The safety rope's free end leaves the robot over a roller above the nose. Design what carries that roller and a small camera.

Datum: centre plane, y forward, z up from the glass. The roller turns on an axle along x, 50 long and tapped M3 at both ends, at y = 436, z = 274. It must pass through a roof window from x = −30 to 30 and y = 422 to 482.

Below stands the rope lock. Its front face, at y = 482, has M4 threads at x = −20 and 22, z = 135, and the incoming rope, 10.5 thick, passes at x = 3, z = 135. A steel cover, 3 thick, tops the lock at z = 144 back to y = 396; you may lean on it. From x = −2.5 to 70, behind y = 470, it spans a hollow, where the lock's cam swings 0.5 below it.

The camera is 20 wide and fixed by M4 at x = 14, z = 220 and 208. A guide pin needs an M4 hole at x = −17, z = 220. The camera's lead leaves to the left.

Worst load on the roller: 770 N backward and 200 N down. Wet. 200 a year.

The load sits 139 above the screws and pulls backward, so a flat plate would fold. I bend a U from 304 stainless, 2 thick: a front web and two cheeks running back to y = 427. Their inner faces are 50 apart, exactly the axle's length, and their outer faces leave 3 to the window.

Above z = 230 each cheek becomes a horn, 35 deep at its root. Half the pull gives 385 × 44 = 17 N m there, or 41 MPa, and 44 MPa about halfway up, where the horn is narrower.

The cheeks' lower edges stand on the lock's cover at z = 144. About the screws, (770 × 139 + 200 × 47) / 56 = 2.1 kN presses on their rear corners, 1 kN each. That is hard on a 3 mm cover and must be proved in a pull test. The right corner stands over the hollow, so under the full load, and after it, the cam must still swing freely.

The web has a hole of 16 for the rope and holes of 4.5 for lock, camera and pin. A hole of 16 in the left cheek takes the lead's grommet. The bracket is laser cut, bent, tumbled and powder coated.

The part in CadQuery (millimetres):

```python
"""Fairlead bracket. Its two horns carry the roller up through the nose window"""

import math
import cadquery as cq

SHEET, THIN = 3, 2
ROPE_X, ROPE_Z = 3, 135  # height
ROPE_ROOM = 11
LOCK = (-34, 122, 345, 482)
LOCK_TOP = 128
ANVIL_TOP = 141
LEAD_HOLE = (464, 180)
FAIRLEAD_Y = 436
FAIRLEAD_X = 25
SIDE_PIN_X = -17
CAMERA_X = 14
FAIRLEAD_Z, CAMERA_Z = 274, 220  # the roller stands out of the window, and leads the rope's tail over the hatch
FAIRLEAD_SCREWS, LEAD_HOLE_D = (-20, 22), 16

face, half, low, high, back = LOCK[3] + THIN, FAIRLEAD_X - THIN, ANVIL_TOP + SHEET, CAMERA_Z + 10, FAIRLEAD_Y - 9
horn = [(back, high), (FAIRLEAD_Y + 26, high), (FAIRLEAD_Y + 4, FAIRLEAD_Z + 6), (FAIRLEAD_Y - 6, FAIRLEAD_Z + 6)]
outline = [(half + 6, LOCK_TOP - 5), (half + 6, ANVIL_TOP), (half, ANVIL_TOP), (half, high)]
screws = [(x, ROPE_Z) for x in FAIRLEAD_SCREWS] + [(SIDE_PIN_X, CAMERA_Z), (CAMERA_X, CAMERA_Z), (CAMERA_X, CAMERA_Z - 12)]

# front plate
bracket = (
    cq.Workplane("XZ", origin=(0, LOCK[3], 0))
    .polyline(outline + [(-x, z) for x, z in reversed(outline)])
    .close()
    .extrude(-THIN)
    .edges(cq.selectors.BoxSelector((-half - 1, LOCK[3] - 1, ANVIL_TOP - 1), (half + 1, face + 1, ANVIL_TOP + 1)))
    .fillet(1)
    .edges("|Y and (<X or >X)")
    .fillet(2)
    .pushPoints([(ROPE_X, ROPE_Z)])
    .hole(ROPE_ROOM + 5)
    .pushPoints(screws)
    .hole(4.5)
)

# side flanges, bent back from the plate
inner, outer = THIN, 2 * THIN
bend_y, slant = face - outer, math.sqrt(0.5)
flange = (
    cq.Workplane("XY", origin=(0, 0, low))
    .moveTo(half, face)
    .threePointArc((half + outer * slant, bend_y + outer * slant), (half + outer, bend_y))
    .lineTo(half + outer, back)
    .lineTo(half + inner, back)
    .lineTo(half + inner, bend_y)
    .threePointArc((half + inner * slant, bend_y + inner * slant), (half, bend_y + inner))
    .close()
    .extrude(high - low)
)
bracket = bracket.union(flange).union(flange.mirror("YZ"))

# horns
for x in (FAIRLEAD_X, -FAIRLEAD_X - THIN):
    bracket = bracket.union(
        cq.Workplane("YZ", origin=(x, 0, 0))
        .polyline(horn)
        .close()
        .extrude(THIN)
        .edges("|X and >Z")
        .fillet(5)
    )

# lead hole on one side, roller pin through both horns
bracket = bracket.cut(cq.Workplane("YZ").center(*LEAD_HOLE).circle(LEAD_HOLE_D / 2).extrude(-40))
bracket = bracket.cut(cq.Workplane("YZ").center(FAIRLEAD_Y, FAIRLEAD_Z).circle(3.2 / 2).extrude(40, both=True))

result = bracket
```
